The battery of a floor robot goes in from below, and this part shuts its pocket. Service staff open it with a screwdriver.

Datum: centre of the pocket's opening, on the chassis underside; x along the robot, y across, z up. The opening is 40.2 x 146.2 mm, long side across. Bosses for 2.9 mm screws stand at (-12.5, -80.5) and (12.5, 80.5). The chassis will have a recess 4.6 mm deep that follows your outline. Stay within 23 mm of the centre in x. The pack's underside is at z 4.4, and a foam strip on your part needs 2 mm below it.

Nothing may hang below the chassis, which clears the floor by 10 mm. On a sill the whole robot, 38 N, may rest on this part. Damp floors, grit. 50,000 a year.

The cover must be flush outside and bear the robot's weight on a sill, so it becomes a shallow tray in PC-ABS, which is tough. Moulding gives tray, ears and screw wells in one shot.

The floor is 2.4 mm thick, all that the pack and its foam leave. A rim 1.7 mm thick and 4.5 mm high stiffens it and rests under the recess's roof, so an upward push goes into the chassis. With 38 N in the middle of a 40 mm span, a strip 40 mm wide sees 38 x 40 / 4 / (40 x 2.4² / 6) = 10 MPa.

The body is 42.6 mm wide, and an ear at each of two opposite corners reaches its screw, 171 mm overall. The screws sit outside the opening, away from the cells. Their heads sink into wells 2.6 mm deep, so nothing catches on a sill. Corners have a 3 mm radius.

The model, in CadQuery:

```python
"""Battery cover, in the whole robot's coordinates: the brief's datum lies at (-93.5, -23.5, 10), and the axes point the same way."""

from math import radians, tan
import cadquery as cq

DRAFT = 1
DEEP_DRAFT = 0.6
CLEAR = 3.2
PAN_Z = 10
BATTERY = (-116, -71, -99, 52)
BATTERY_EAR = 10
BATTERY_FLOOR = 12.4
BATTERY_SCREWS = [(BATTERY[0] + 10, BATTERY[2] - 5), (BATTERY[1] - 10, BATTERY[3] + 5)]


def grown(box, by):
    return box[0] - by, box[1] + by, box[2] - by, box[3] + by


def lean(height, draft=DEEP_DRAFT):
    return abs(height) * tan(radians(draft))


def level(z):
    return cq.Workplane("XY", origin=(0, 0, z))


def battery_cover_outline(grow):
    x0, x1, y0, y1 = grown(BATTERY, grow - 1.2)
    left = BATTERY_SCREWS[0][0] + 9 + grow
    right = BATTERY_SCREWS[1][0] - 9 - grow
    ear = BATTERY_EAR + 1.2
    points = [(x0, y0 - ear), (left, y0 - ear), (left, y0), (x1, y0), (x1, y1 + ear), (right, y1 + ear), (right, y1), (x0, y1)]
    return cq.Sketch().polygon(points + points[:1]).vertices().fillet(3)


cover = level(PAN_Z).placeSketch(battery_cover_outline(0)).extrude(4.5, taper=DRAFT)
recess = (
    level(PAN_Z + 4.5)
    .placeSketch(battery_cover_outline(-1.7))
    .extrude(BATTERY_FLOOR - PAN_Z - 4.5, taper=DRAFT)
)

# Wells that run from a face to a screw's seat.
seat, floor, wall = 2.6, 2, 1.6
bore = 6 + 2 * lean(seat)
cups = level(PAN_Z).pushPoints(BATTERY_SCREWS).circle(bore / 2 + wall).extrude(seat + floor, taper=DEEP_DRAFT)
bores = level(PAN_Z).pushPoints(BATTERY_SCREWS).circle(bore / 2).extrude(seat, taper=DEEP_DRAFT)
holes = level(PAN_Z + seat).pushPoints(BATTERY_SCREWS).circle(CLEAR / 2).extrude(floor)

result = cover.cut(recess).union(cups).cut(bores).cut(holes)
```
